- Carries a servo rotor and drives three planet gears directly: 2,000 rpm, both directions, 2.4 N m, 7.2 N m peak.
- Datum: the joint between gear unit and motor, positive into the motor.
- Planets: 48 teeth, module 0.8, 20°, profile shift −0.4, on a 24 mm radius, from −53.1 to −39.1. They turn at a quarter of shaft speed, and the shaft enters them endwise.
- Seal lip, 15 mm: −13.5 to −6.5.
- Front bearing, 17 mm bore: −3 to 9, fitted from the gear end and fixed both ways.
- Rotor: 25 mm bore from 17 to 42; a 48.5 mm recess from 7 to 17.
- Brake hub: 17 mm bore, 5 mm key, 44 to 58.5; 3 N m.
- Rear bearing, 15 mm bore: 58.5 to 67.5.
- Encoder magnet holder: M5 stud with a 6 mm pilot, seated at 69.
- Grease at the gear end, dry elsewhere. 500 a year.

Planets of 48 teeth at a quarter of shaft speed call for 12 teeth here. So small a pinion is cut on the shaft itself, in 16MnCr5, with the teeth and the seal's land case-hardened. A profile shift of 0.4 avoids undercut, which for 12 teeth needs about 0.3. The tips are turned to 11.7 mm, and a 1.5 mm cone leads them in between the planets.

Behind the teeth the neck is 8.2 mm, just under their 8.24 mm root, so the hob runs out freely. At peak it sees 16 × 7,200 / (π × 8.2³) = 67 MPa in torsion.

Diameters then step up to a 30 mm stop for the rotor and down again to the tail, so every part slides on from its own end. The front bearing sits between a 22 mm collar and a circlip.

Bearing seats are 0.01 mm over size and the rotor's 0.04 mm. All are to be ground in one holding, between centres, with run-outs at the shoulders. The seats lie on both sides of the 30 mm stop, and a chuck that leaves them all free has only the teeth or the 8.2 mm neck to grip; a plain gear end would give its centre no hold, and a 45° chamfer at the tail only an edge to run on. So the gear end has a 2 mm centre hole with a 60° cone, 4.25 mm wide at the mouth, which leaves 2 mm of metal under the tooth roots. The tail's hole opens in a 60° cone from 6 to 7 mm, 0.87 mm deep, and 1.1 mm of the magnet holder's 2 mm pilot still sits in the bore behind it. The M5 thread is countersunk to 5 mm, to clear the centre's tip.

CAD program (build123d, mm):

```python
"""Motor shaft."""

import math
from build123d import *

LEAD_IN = 0.5  # chamfer on pilots, seats and shaft ends
PILOT_PLAY = 0.03  # comes off each spigot, H7/g6
UNDERCUT_W, UNDERCUT_H = 1.5, 0.25  # run-out for the grinding wheel at a shoulder
MODULE, PRESSURE_ANGLE, SHIFT, BACKLASH = 0.8, 20, 0.4, 0.05  # the backlash comes off each gear, and leaves room for the quench
SUN_TEETH = 12
SUN_TIP, SUN_ENTRY = 11.7, 1.5  # turned down to leave a land of 0.4 module on the teeth; a cone leads them into the planets
FACE_W = 14
WASHER_T = 1
WHEEL_BEARING_W = 10
SHOULDER_Z = -28
CHEEK_Z = SHOULDER_Z - WHEEL_BEARING_W
TEETH_IN_Z = CHEEK_Z - WASHER_T
TEETH_OUT_Z = TEETH_IN_Z - FACE_W
SUN_Z = TEETH_OUT_Z - SUN_ENTRY - LEAD_IN
ROTOR_BORE = 25
ROTOR_GRIP = 0.04
ROTOR_SEAT_Z = 17
SHAFT_SEAL_BORE = 15
FRONT_BORE = 17
FRONT_W = 12
FRONT_Z = -3
SHAFT_CLIP_D = 16.2
SHAFT_CLIP_SLOT = 1.1
REAR_BORE = 15
REAR_BEARING_Z = 58.5
JOURNAL_GRIP = 0.01  # m5
NECK_D, NECK_Z, TAPER_L, STEP_Z, COLLAR_D, STOP_D, STOP_Z, TAIL_Z = 8.2, -28, 4, -6, 22, 30, 13, 69
KEY_W, KEY_L, KEY_DEPTH, KEY_Z, KEY_GRIP = 5, 12, 3, 51, 0.03  # DIN 6885 A in a P9 keyway
BRAKE_BORE = 17
BRAKE_HUB_Z = 44
HOLDER_THREAD = 5
HOLDER_TAP = 12
HOLDER_PILOT_D = 6
HOLDER_PILOT_L = 2
CENTRING_D, CENTRING_MOUTH, CENTRING_L, TAIL_MOUTH = 2, 4.25, 4.5, 7  # both ends take a centre for grinding
CONE_SLOPE = 2 * math.tan(math.radians(30))  # a 60 degree cone widens by this much a millimetre
CENTRE = [(0, 0)]
SHAFT_OUTSIDE = [
    (SUN_TIP, SUN_Z, SUN_ENTRY), (SUN_TIP, CHEEK_Z), (NECK_D, CHEEK_Z), (NECK_D, NECK_Z),  # the hob runs out over the neck
    (SHAFT_SEAL_BORE - 2, NECK_Z + TAPER_L), (SHAFT_SEAL_BORE, NECK_Z + TAPER_L + 3), (SHAFT_SEAL_BORE, STEP_Z),
    (FRONT_BORE + JOURNAL_GRIP, STEP_Z, LEAD_IN), (FRONT_BORE + JOURNAL_GRIP, FRONT_Z + FRONT_W),
    (COLLAR_D, FRONT_Z + FRONT_W, 0.3), (COLLAR_D, STOP_Z), (STOP_D, STOP_Z, LEAD_IN), (STOP_D, ROTOR_SEAT_Z, 0.3),
    (ROTOR_BORE + ROTOR_GRIP, ROTOR_SEAT_Z), (ROTOR_BORE + ROTOR_GRIP, BRAKE_HUB_Z, LEAD_IN),
    (BRAKE_BORE - PILOT_PLAY, BRAKE_HUB_Z), (BRAKE_BORE - PILOT_PLAY, REAR_BEARING_Z, 0.3),
    (REAR_BORE + JOURNAL_GRIP, REAR_BEARING_Z), (REAR_BORE + JOURNAL_GRIP, TAIL_Z, LEAD_IN)]
SHAFT_UNDERCUTS = [(FRONT_BORE, FRONT_Z + FRONT_W - UNDERCUT_W, FRONT_Z + FRONT_W), (ROTOR_BORE, ROTOR_SEAT_Z, ROTOR_SEAT_Z + UNDERCUT_W), (REAR_BORE, REAR_BEARING_Z, REAR_BEARING_Z + UNDERCUT_W)]


def outline(outside, inside=None):
    """The corners (diameter, station) round a turned section, with its chamfers worked in; without inside it is solid."""
    corners = [*outside, *(inside or [(0, outside[0][1]), (0, outside[-1][1])])[::-1]]
    points = []
    for before, (d, z, *size), after in zip(corners[-1:] + corners, corners, corners[1:] + corners[:1]):
        for other in (before, after) if size else ():
            part = size[0] / math.hypot((other[0] - d) / 2, other[1] - z)
            points.append((d + (other[0] - d) * part, z + (other[1] - z) * part))
        if not size:
            points.append((d, z))
    return points


def section(outside, inside=None):
    with BuildSketch(Plane.XZ) as half:
        with BuildLine():
            Polyline(*[(d / 2, z) for d, z in outline(outside, inside)], close=True)
        make_face()
    return half.sketch


def rounds(places, d, z0, z1, mode=Mode.ADD):
    with Locations(*[(x, y, (z0 + z1) / 2) for x, y in places]):
        Cylinder(d / 2, abs(z1 - z0), mode=mode)


def holes(places, d, z0, z1):
    rounds(places, d, z0, z1, Mode.SUBTRACT)


def ring_section(inner, outer, z0, z1):
    return section([(outer, z0), (outer, z1)], [(inner, z0), (inner, z1)])


def tooth_corners(teeth, shift, root, tip, backlash):
    """For each involute tooth, the first on +X: the foot, start, middle and end of one flank, then the other flank's back down."""
    angle = math.radians(PRESSURE_ANGLE)
    base = MODULE * teeth * math.cos(angle)
    involute = lambda a: math.tan(a) - a
    half = lambda d: (math.pi / 2 + 2 * shift * math.tan(angle) - backlash / MODULE) / teeth + involute(angle) - involute(math.acos(min(base / d, 1)))
    start = max(base, root + MODULE / 4)
    flank = [(root, half(start)), *((d, half(d)) for d in (start, (2 * start + tip) / 3, tip))]
    sides = [(d, -a) for d, a in flank] + flank[::-1]
    return [[(d / 2 * math.cos(2 * math.pi * k / teeth + a), d / 2 * math.sin(2 * math.pi * k / teeth + a)) for d, a in sides] for k in range(teeth)]


def gear_sketch(teeth, shift, root, tip, backlash):
    corners = tooth_corners(teeth, shift, root, tip, backlash)
    edges = []
    for p, following in zip(corners, corners[1:] + corners[:1]):
        edges += [Edge.make_line(p[0], p[1]), Edge.make_three_point_arc(*p[1:4]), Edge.make_line(p[3], p[4])]
        edges += [Edge.make_three_point_arc(*p[4:7]), Edge.make_line(p[6], p[7]), Edge.make_line(p[7], following[0])]
    return Face(Wire(edges))


def tooth_gaps(teeth, shift, tip):
    """What the hob takes from a blank."""
    with BuildSketch() as gaps:
        Circle(tip / 2 + 1)
        add(gear_sketch(teeth, shift, MODULE * (teeth + 2 * shift - 2.5), tip + 0.1, BACKLASH), mode=Mode.SUBTRACT)
    return gaps.sketch


def lifted(sketch, z):
    return sketch.moved(Location((0, 0, z)))


with BuildPart() as shaft:
    revolve(section(SHAFT_OUTSIDE), Axis.Z)
    extrude(lifted(tooth_gaps(SUN_TEETH, SHIFT, SUN_TIP), SUN_Z), CHEEK_Z - SUN_Z, dir=(0, 0, 1), mode=Mode.SUBTRACT)
    revolve(ring_section(SHAFT_CLIP_D, COLLAR_D, FRONT_Z - SHAFT_CLIP_SLOT, FRONT_Z), Axis.Z, mode=Mode.SUBTRACT)
    for d, z0, z1 in SHAFT_UNDERCUTS:
        revolve(ring_section(d - 2 * UNDERCUT_H, d + 1, z0, z1), Axis.Z, mode=Mode.SUBTRACT)
    with BuildSketch(Plane.XZ.offset(KEY_DEPTH - BRAKE_BORE / 2)):
        with Locations((0, KEY_Z)):
            SlotOverall(KEY_L, KEY_W - KEY_GRIP, rotation=90)
    extrude(amount=-KEY_DEPTH, mode=Mode.SUBTRACT)
    holes(CENTRE, HOLDER_THREAD, TAIL_Z - HOLDER_TAP, TAIL_Z)
    holes(CENTRE, HOLDER_PILOT_D, TAIL_Z - HOLDER_PILOT_L - LEAD_IN, TAIL_Z)
    revolve(section([(HOLDER_PILOT_D, TAIL_Z - (TAIL_MOUTH - HOLDER_PILOT_D) / CONE_SLOPE), (TAIL_MOUTH, TAIL_Z)]), Axis.Z, mode=Mode.SUBTRACT)
    revolve(section([(CENTRING_MOUTH, SUN_Z), (CENTRING_D, SUN_Z + (CENTRING_MOUTH - CENTRING_D) / CONE_SLOPE), (CENTRING_D, SUN_Z + CENTRING_L)]), Axis.Z, mode=Mode.SUBTRACT)

result = shaft.part
```
